Two ball bearings sit on one shaft, and something has to keep their inner rings apart. The shaft is 17.005 mm. The outer rings rest on both sides of a fixed web 7.00 mm thick, with a 31 mm bore, and the inner rings must stand exactly as far apart as the outer ones. Each inner ring is 22.8 mm across at its face, and its seal starts right outside that.

When the shaft is pressed in from behind, the front bearing is backed, and the force for the rear ring passes through this part; allow 2 kN. In service it turns with the shaft at 280 rpm. One per gearhead, 3,000 a year.

It's a plain ring, and its length is what matters: 7 mm, the same as the web, with the far face held within 0.025. If it were shorter, pressing the shaft in would load the balls against the web; if longer, the shaft would have end play.

The outside is 22 mm, 0.8 under the inner rings' 22.8, so it can't rub on a seal. The bore is 17.1 and slides over the shaft with about 0.1 to spare.

With the edges broken by 0.2 mm, each end face has 126 mm². The 2 kN of pressing gives 16 MPa, so strength doesn't matter and free-cutting steel will do. I part it from tube, which saves drilling out the middle.

The part in CadQuery (millimetres):

```python
"""Bearing spacer. Between the inner rings, as long as the web: it takes the force that presses the shaft in."""

import cadquery as cq

WEB_L = 7
SPACER_BORE = 17.1
SPACER_D = 22

spacer = (
    cq.Workplane("XY")
    .circle(SPACER_D / 2)
    .circle(SPACER_BORE / 2)
    .extrude(WEB_L)
    .faces("|Z")
    .edges()
    .chamfer(0.2)
)

result = spacer
```
